Design the gear case that is also the swing arm of a robot's left drive wheel.
- Datum: pivot axis at the motor's front face; x rearward, y up, z outboard.
- Motor on the pivot: 24.4 mm can toward −z, 6.4 mm boss, two M3 screws at (0, ±8.5).
- Gears: 2 mm pins, 14 long, at (14.5, 0) and (34.8, 0), starting at z 0.2; axle at (58, 0). Tip radii 11.9, 16.6 and 19.0. They fill z 2.2 to 12.3; the first turns above z 3.3.
- Lid: closes the case at z 12.5, with four 2.2 mm screws.
- Wheel plate: bore of 29.25 mm from z −0.8 to −3.8; an arc slot, 5.4 wide at radius 32, that ends a drop of 25°; a saddle that meets the arm's top between x 50 and 68.
- Spring: 13 N, from (−5, 26.5) toward (42, 28.5), at z 6.5.
- Load: 30 N upwards at the axle, 0.4 N m of wheel torque.

Putting the motor on the pivot keeps its weight off the moving end, and the case can turn on a sleeve round the can. The sleeve is 29 mm outside and 4 mm long, with a raised collar that takes side thrust.

I mould the case in ABS with 2 mm walls. The outline widens from radius 17 at the pivot to 22.5 at the axle, which leaves 1.5 mm round the largest gear. Inside corners between wall and floor have a radius of 1 mm; the roots of bosses, horn, peg and stop pin are sharp. Three of the four screw bosses form lobes in the wall, clear of the gears; the fourth stands free near the pivot.

The gear pins press into 1.97 mm blind holes; a low boss lengthens the first seat, where the gear stands higher.

A horn beside the pivot carries a 4.6 mm peg for the spring. At 3.5 mm from its root, 13 N makes 5 MPa; the sharp root can double that, and the spring never stops pulling. A 5 mm pin at (30, 11) runs in the slot and ends the drop. Horn, peg and stop pin must still get a radius of 0.5 mm at their roots; at the stop pin it stays clear of the wheel plate, which begins at z −0.8.

CAD program (CadQuery, mm):

```python
"""Left arm case. It is drawn as the right one, with x forward, and mirrored at the end, so that x points rearward."""

import math
import cadquery as cq

WALL = 2
DRAFT = 0.6
ROUND = WALL / 2  # inside corners between wall and floor, and the floor's outer edge
PILOT = {2: 1.6, 2.2: 1.8, 2.9: 2.35}
BOSS = {2: 4.4, 2.2: 4.6, 2.9: 6}
TIGHT = 0.03
LEAD_IN = 0.3  # chamfer at the mouth of a seat
WHEEL_TRAIN = [(0.5, 12, 46, 0.3), (0.7, 12, 46, 0.3), (0.8, 12, 46, 0.3)]
GEAR_PIN_D = 2


def span(stage):
    return stage[0] * (stage[1] + stage[2]) / 2


def polar(r, angle, about=(0, 0)):
    return (about[0] + r * math.cos(math.radians(angle)), about[1] + r * math.sin(math.radians(angle)))


def heading(p, q):
    return math.degrees(math.atan2(q[1] - p[1], q[0] - p[0]))


WHEEL_GEARS = [(-sum(map(span, WHEEL_TRAIN[:k])), 0) for k in range(4)]  # motor, first gear, second gear, axle
AXLE = WHEEL_GEARS[-1]
ARM_R, ARM_DEPTH, FIRST_PIN_BOSS = (17, 22.5), 12.5, 3.1
ARM_SCREWS = [(10.5, 0), (-42, 19.5), (-42, -19.5), (-80.6, 0)]
SLEEVE_D = 29
STOP_PIN = (-30, 11)
STOP_PIN_D = 5
HORN = (5, 26.5)
SPRING_PEG_D = 4.6
SPRING_Z = 6.5
HOUSING_Z = (-0.8, 23, 36)
MOTOR_370 = dict(d=24.4, body=30.8, boss=(6.4, 1.7), shaft_d=2, seat_d=2.02, shaft=8, screws=8.5, thread=3, tail=7, tab=4.8)


def discs(d, points, z0, z1, draft=DRAFT):
    """Round prisms from z0 to z1, narrowing by the draft; they have their true size at z0."""
    return cq.Workplane("XY", origin=(0, 0, z0)).pushPoints(points).circle(d / 2).extrude(z1 - z0, taper=draft)


def belt(z, a, b):
    """The outline round two circles (centre, radius), drawn at height z."""

    def turn(p, q):
        return heading(p[0], q[0]) - math.degrees(math.acos((p[1] - q[1]) / math.dist(p[0], q[0])))

    start, end = turn(b, a), turn(a, b)
    half_a, half_b = (end - start) % 360 / 2, (start - end) % 360 / 2
    return (
        cq.Workplane("XY", origin=(0, 0, z))
        .moveTo(*polar(a[1], start, a[0]))
        .threePointArc(polar(a[1], start + half_a, a[0]), polar(a[1], end, a[0]))
        .lineTo(*polar(b[1], end, b[0]))
        .threePointArc(polar(b[1], end + half_b, b[0]), polar(b[1], start, b[0]))
        .close()
    )


def arm_outline(z, inset=0):
    return belt(z, ((0, 0), ARM_R[0] - inset), (AXLE, ARM_R[1] - inset))


def pin_seat(d, at, mouth, floor):
    """A straight round hole with a lead-in, as a solid to cut."""
    return (
        cq.Workplane("XZ")
        .polyline([(0, mouth), (d / 2 + LEAD_IN, mouth), (d / 2, mouth - LEAD_IN), (d / 2, floor), (0, floor)])
        .close()
        .revolve(360, (0, 0, 0), (0, 1, 0))
        .translate((at[0], at[1], 0))
    )


def make_right_arm_case():
    motor = MOTOR_370
    centre = [(0, 0)]

    case = (
        arm_outline(ARM_DEPTH)
        .extrude(-ARM_DEPTH, taper=DRAFT)
        .union(discs(BOSS[2.2] + 1.6, ARM_SCREWS[1:], ARM_DEPTH, 0))
        .edges("<Z")
        .fillet(ROUND)
    )
    inside = arm_outline(ARM_DEPTH, WALL).extrude(WALL - ARM_DEPTH, taper=DRAFT).edges("<Z").fillet(ROUND)
    case = case.cut(inside)

    # bosses for tapping screws: they widen from the mouth to the foot
    case = case.union(discs(BOSS[2.2], ARM_SCREWS, ARM_DEPTH, WALL - 0.5, -DRAFT))
    case = case.cut(discs(PILOT[2.2], ARM_SCREWS, ARM_DEPTH, WALL))

    # horn for the spring
    horn_z = ARM_DEPTH - 2.5
    horn = belt(horn_z, ((0, 8), 9), (HORN, 4)).extrude(2.5).cut(arm_outline(horn_z - 1, 1).extrude(4.5))
    case = case.union(horn)
    peg_d = SPRING_PEG_D + 2 * (horn_z - SPRING_Z) * math.tan(math.radians(DRAFT))  # true size at SPRING_Z
    case = case.union(discs(peg_d, [HORN], horn_z, 0))

    case = case.union(discs(SLEEVE_D + 2.4, centre, 0, HOUSING_Z[0] + 0.15, 0))  # thrust collar
    case = case.union(discs(SLEEVE_D, centre, 0, -4))
    case = case.cut(discs(motor["d"] + 0.5, centre, -4, 0).edges(">Z").fillet(ROUND))

    case = case.union(discs(STOP_PIN_D, [STOP_PIN], 0, -2.7, 0))  # ends the wheel's drop
    case = case.cut(discs(2, [STOP_PIN], -2.7, 0, 0))

    case = case.union(discs(4.4, [WHEEL_GEARS[1]], WALL, FIRST_PIN_BOSS, 0))
    case = case.union(discs(4.4, [WHEEL_GEARS[2]], 0, -0.5, 0))  # floor of the second pin's seat

    case = case.cut(discs(motor["boss"][0] + 0.1, centre, 0, WALL, 0))
    case = case.cut(discs(3.3, [(0, motor["screws"]), (0, -motor["screws"])], 0, WALL, 0))
    for at, top in zip(WHEEL_GEARS[1:3], (FIRST_PIN_BOSS, WALL)):
        case = case.cut(pin_seat(GEAR_PIN_D - TIGHT, at, top, 0.2))
    return case


result = make_right_arm_case().mirror("YZ")
```
